Two rows of battery cells stand one behind the other and form one string. This conductor joins the last cell of the first row to the first cell of the second. Positions are from the midpoint between the two poles.
- Poles: 16 mm in diameter, level with each other, 68 mm apart.
- Current: 100 A.
- The poles shift slightly as cells swell and rows settle. The joints must not take that strain.
- Nobody can reach the joints to retighten them in service.
- A voltage tap needs an M3 stud 24 mm along and 10 mm across.
- Room: tie mounts begin 51 mm along, a cable bundle with its own mounts lies 15.2 mm to one side, and an insulating film 10 mm above the pole faces.
- Needed: 4,000 a year.

Joints that can't be retightened should be welded, so the link is a flat bar laser welded to both poles. Nearly pure 1050 aluminium conducts well and bends easily.

The bar is 30 × 2 mm. The stud's 3 mm hole leaves (30 − 3) × 2 = 54 mm², or 1.85 A/mm² at 100 A. Over the 68 mm between the poles it loses about 0.3 W: 100² × 0.028 × 0.068 / 60.

A hump 2 mm high in the middle flexes when the poles move, which spares the welds. It stays far below the film. The bar runs 13 mm past each pole's centre, so it covers the whole pole face and is 94 mm long, inside the tie mounts.

A 4 mm hole over each pole's centre lets the welder see that the bar is in place. The link is stamped, deburred and left bare, as a coating would get into the weld.

The part in build123d (millimetres):

```python
"""Row link."""

from build123d import *

CELL_POLES = 97
ROW_Y = (138, 303)
ROW_PITCH = ROW_Y[1] - ROW_Y[0]
BAR_W, BAR_T, BAR_END, HUMP_H, HUMP_TOP, HUMP_RUN = 30, 2, 13, 2, 5, 5
BAR_R = 3
SIGHT_HOLE = 4
STUD_D = 3
STUD_OFF = 10
BOTH = (-1, 1)


def outline(corners, radius=0):
    """A face through corners (x, y) or (x, y, radius)."""
    if sum(a[0] * b[1] - b[0] * a[1] for a, b in zip(corners, [*corners[1:], corners[0]])) < 0:
        corners = corners[::-1]
    with BuildSketch() as sketch:
        Polygon(*[c[:2] for c in corners], align=None)
        for x, y, *own in corners:
            if r := own[0] if own else radius:
                fillet(sketch.vertices().sort_by_distance((x, y, 0))[0], r)
    return sketch.face()


def flipped(corners, sx=1, sy=1):
    return [(sx * x, sy * y, *rest) for x, y, *rest in corners]


def both_ways(half):
    """A line from left to right, from its right half."""
    return flipped(half, -1)[::-1] + half


def bent(middle, thickness, radius):
    """The section of a bent sheet, from the corners of its middle line and the inside radius."""
    ways = [(Vector(b) - Vector(a)).normalized() for a, b in zip(middle, middle[1:])]
    sides = {1: [], -1: []}
    for corner, before, after in zip(middle, [ways[0], *ways], [*ways, ways[-1]]):
        across = Vector(0, 0, 1).cross(before + after) / (1 + before.dot(after))
        turn = before.cross(after).Z
        for side, found in sides.items():
            point = Vector(corner) + across * (side * thickness / 2)
            found.append((point.X, point.Y, 0 if abs(turn) < 1e-9 else radius + thickness * (side * turn < 0)))
    return outline(sides[1] + sides[-1][::-1])


def humped_line(span):
    z = BAR_T / 2
    return both_ways([(HUMP_TOP / 2, z + HUMP_H), (HUMP_TOP / 2 + HUMP_RUN, z), (span / 2 + BAR_END, z)])


def humped_stud(span):
    return (span / 2 - STUD_OFF, STUD_OFF)


span = ROW_PITCH - CELL_POLES

with BuildPart() as bar:
    extrude(Plane.XZ * bent(humped_line(span), BAR_T, BAR_T), BAR_W / 2, both=True)
    fillet(bar.edges().filter_by(Axis.Z), BAR_R)
    with Locations(*[(s * span / 2, 0) for s in BOTH]):
        Hole(SIGHT_HOLE / 2)
    with Locations(humped_stud(span)):
        Hole(STUD_D / 2)

result = bar.part
```
